- The nut inside an aluminium drag knob. Turning the knob draws a stainless bar backward and loads the drag spring.
- Datum: the floor of the recess in the knob's back. From there an 8 mm bore runs 5.5 mm forward to the knob's front face; the recess behind is 10 mm across.
- The bar is threaded M5 × 0.8 and pulls forward with up to 465 N.
- A stop nut on the bar, 9.5 mm across, meets the back of this part when the drag is slack.
- A fixed plate lies 0.4 mm in front of the knob's face.
- It must turn with the knob and never work loose. The thread is turned under load, every fishing day, in salt water.
- 400 a year.

A stainless bar turning under load in a stainless nut tends to gall, and an aluminium thread would wear. Phosphor bronze does neither, so the knob gets a turned bronze insert.

The pull is forward, so the flange is at the back: 9.5 mm across and 1 mm thick, drawn onto the recess floor. The pressure there is 465 N over 20.6 mm², about 23 MPa, which aluminium bears easily. The press fit then only has to pass on the turning. The body is 0.04 mm over the 8 mm bore, with a 0.3 mm chamfer to start it. Pressed in dry, it would work loose in time: in salt water bronze makes the aluminium around it corrode, and pressing scrapes the bore's anodising. So it goes in with anaerobic retaining compound on the body and under the flange, to keep the water out, and none in the thread.

The thread runs through all 6.5 mm, eight pitches, inside a 1.5 mm wall. The front end is level with the knob's face and so stays 0.4 mm off the plate. The flange matches the stop nut's diameter, giving it a full face to stop against.

The model, in CadQuery:

```python
"""Knob insert. The knob's bronze nut. The drag pulls its flange onto the floor of the recess.

Press in with anaerobic retaining compound on the body and under the flange, none in the thread.

z = 0 is the front end, level with the knob's face, and z points to the back. The recess floor is at z = 5.5.
"""

import cadquery as cq

BAR_D = 5
INSERT_D, INSERT_L, INSERT_FLANGE_T, INSERT_GRIP = 8, 6.5, 1, 0.04
NUT_D = 9.5
INSERT_SEAT = INSERT_L - INSERT_FLANGE_T

flange = (
    cq.Workplane("XY")
    .workplane(offset=INSERT_SEAT)
    .circle(NUT_D / 2)
    .extrude(INSERT_FLANGE_T)
)

insert = (
    cq.Workplane("XY")
    .circle((INSERT_D + INSERT_GRIP) / 2)
    .extrude(INSERT_L)
    .faces("<Z")
    .edges()
    .chamfer(0.3)
    .union(flange)
    .faces(">Z")
    .workplane(origin=(0, 0, INSERT_L))
    .hole(BAR_D)
)

result = insert
```
